Water and leaves enter a pool robot through its floor and pass up into a removable filter canister. This part is the passage between them.

Datum: pool floor, robot's middle; x right, y forward, z up, in mm.
- Floor: from z 14 to 17, with an opening of 235.4 × 31.4 centred on y 91. Two notches, x ±74 to ±98, start at y 113.
- Filter well: its floor, z 33 to 35.5, has an opening of 192.8 × 31 centred on y 91, and can hold the part down.
- A foam gasket with a 191 × 29 opening fits round the part from z 35.5 to 40.5.
- Canister inlet above z 39: x ±98, y 73 to 107.
- Non-return flap: rubber, 190.6 × 29.2 × 1.5, centred on y 91, underside at z 48. Three 4.8 holes at x 0 and ±70, y 81.8.
- Flow: 14 m³/h or more, with leaves.
- 40,000 a year.

The two openings differ in length, so the passage narrows from about 230 mm at the mouth to 192 mm outside at the top. The top opening is 186 × 18 mm, and 14 m³/h passes it at 0.00389 / 0.00338 = 1.15 m/s. PP, injection moulded with a wall of about 2.3 mm, stands up to pool water. The sloping ends miss that wall as drawn: they grow from 1.9 mm at the foot to 3.8 mm at the shoulder, where they would cool slowly and sink. Before the mould is made, the hollow under the shoulders, at z 30.7, must be lengthened from 191 to 196 mm, which leaves 1.9 to 2.4 mm.

It needs no screws of its own to the robot. A 2 mm flange lies on the floor, and where the long body steps in at z 33 each end forms a shoulder 3 mm wide, on which the filter well bears. Two tabs at the front have ribs that reach down into the floor's notches.

The flat top is the flap's seat. Three pegs, 4.6 mm across and 1.25 mm high, fit the flap's holes. They are lower than the rubber is thick, so a washer-head screw on each peg squeezes it by a sixth. Blocks under the pegs give the screws their depth. The mould parts at the flange.

The part in FreeCAD (millimetres):

```python
"""Intake throat. It sits in the floor's slot; the well holds it down by its shoulders."""

import math
import FreeCAD as App
import Part
from FreeCAD import Vector

SIDES = (-1, 1)
DRAFT = 1.0
RIB_DRAFT, PIN_DRAFT = 0.6, 0.55
CHASSIS_WALL = 3
FLOOR_Z = 14
INTAKE_Y, INTAKE_L, INTAKE_W = 91, 230, 26
CLIP_X, CLIP_W, CLIP_Y = 86, 24, 113  # two notches ahead of the intake take the throat's tabs
WELL_FLOOR = 33
PEG_D = 4.6
PEG_HEIGHT = 1.25
THROAT_TOP, THROAT_L, THROAT_W, THROAT_PEGS = 48, 192, 30, [(x, INTAKE_Y - 9.2) for x in (-70, 0, 70)]
SMALL_PILOT = 2.3


def tan(degrees):
    return math.tan(math.radians(degrees))


def rect(x0, x1, y0, y1):
    x0, x1 = sorted((x0, x1))
    y0, y1 = sorted((y0, y1))
    return [(x0, y0), (x1, y0), (x1, y1), (x0, y1)]


def around(x, y, width, height):
    return rect(x - width / 2, x + width / 2, y - height / 2, y + height / 2)


def outline_edges(points, z=0, inset=0, r=0):
    """The closed outline through a rectangle's points at height z, set in by inset, its corners rounded by r."""
    points = [Vector(x, y, z) for x, y in points]
    radius = max(r - inset, 0.6) if r else 0
    corners = []
    for a, b, c in zip(points[-1:] + points[:-1], points, points[1:] + points[:1]):
        u, v = (b - a).normalize(), (c - b).normalize()
        inward = v - u
        b = b + inward * inset
        middle = b + inward * (radius * (1 - math.sqrt(0.5)))
        corners.append((b - u * radius, middle, b + v * radius))
    edges = []
    for this, after in zip(corners, corners[1:] + corners[:1]):
        if r:
            edges.append(Part.Arc(*this).toShape())
        edges.append(Part.LineSegment(this[2], after[0]).toShape())
    return edges


def outline(*sizes, **more):
    return Part.Wire(outline_edges(*sizes, **more))


def drafted_face(a, b):
    """The plane or cone between two matching edges."""
    a0, a1 = [v.Point for v in a.Vertexes]
    b0, b1 = [v.Point for v in b.Vertexes]
    if isinstance(a.Curve, Part.Circle):
        return Part.LineSegment(a0, b0).toShape().revolve(a.Curve.Center, Vector(0, 0, 1), 90)
    return Part.Face(Part.makePolygon([a0, a1, b1, b0, a0]))


def pad(points, z0, z1, draft=0, r=0, inset=0):
    """An outline extruded from z0 to z1; its walls lean in by draft toward z1."""
    base = outline_edges(points, z0, inset, r)
    if not draft:
        return Part.Face(Part.Wire(base)).extrude(Vector(0, 0, z1 - z0))
    top = outline_edges(points, z1, inset + abs(z1 - z0) * tan(draft), r)
    faces = [Part.Face(Part.Wire(base)), Part.Face(Part.Wire(top))]
    faces += [drafted_face(a, b) for a, b in zip(base, top)]
    return Part.Solid(Part.Shell(faces))


def pilot(d, mouth, end, at):
    """The cored hole in which a screw forms its thread."""
    depth = mouth - end
    return Part.makeCone(d / 2, d / 2 - depth * tan(PIN_DRAFT), depth, Vector(*at, mouth), Vector(0, 0, -1))


def throat_body(inset=0):
    levels = [
        (FLOOR_Z - inset, INTAKE_L + 4.8 + inset / 5, INTAKE_W + 4.8 + inset / 5),
        (18.5 - inset / 4, INTAKE_L + 5, INTAKE_W + 5),
        (WELL_FLOOR - inset, THROAT_L + 6 - inset, INTAKE_W + 4.5),
    ]
    body = Part.makeLoft([outline(around(0, INTAKE_Y, a, b), z, inset, 6) for z, a, b in levels], True, True)
    upper = pad(around(0, INTAKE_Y, THROAT_L, THROAT_W), WELL_FLOOR - inset, THROAT_TOP - inset, RIB_DRAFT, 5, inset)
    return body.fuse(upper).removeSplitter()


floor = FLOOR_Z + CHASSIS_WALL
flange = rect(-INTAKE_L / 2 - 7, INTAKE_L / 2 + 7, INTAKE_Y - INTAKE_W / 2 - 7, INTAKE_Y + INTAKE_W / 2 + 2.7)
parts = [pad(flange, floor, floor + 2, r=3)]
for s in SIDES:  # tabs, whose ribs lie in the floor's notches
    tab = rect(s * (CLIP_X - CLIP_W / 2 + 3), s * (CLIP_X + CLIP_W / 2 - 3), INTAKE_Y + INTAKE_W / 2, CLIP_Y + 10)
    parts.append(pad(tab, floor, floor + 2, r=2))
    parts += [pad(around(s * CLIP_X + x, CLIP_Y + 4.7, 1.6, 8.6), floor, FLOOR_Z + 0.5, DRAFT) for x in (-3.5, 3.5)]
throat = throat_body().multiFuse(parts).removeSplitter()

throat = throat.cut(throat_body(2.3))
slot = rect(-THROAT_L / 2 + 3, THROAT_L / 2 - 3, INTAKE_Y - 6, INTAKE_Y + THROAT_W / 2 - 2.8)
throat = throat.cut(pad(slot, THROAT_TOP - 4, THROAT_TOP, r=2.5))

for x, y in THROAT_PEGS:
    peg = Part.makeCylinder(PEG_D / 2, PEG_HEIGHT, Vector(x, y, THROAT_TOP))
    boss = pad(rect(x - 3.2, x + 3.2, y - 4.4, y + 3), THROAT_TOP - 1, THROAT_TOP - 9, DRAFT, 1)
    throat = throat.multiFuse([peg, boss]).removeSplitter()
    throat = throat.cut(pilot(SMALL_PILOT, THROAT_TOP + PEG_HEIGHT, THROAT_TOP - 7.4, (x, y)))

result = throat.removeSplitter()
Part.show(result)
```
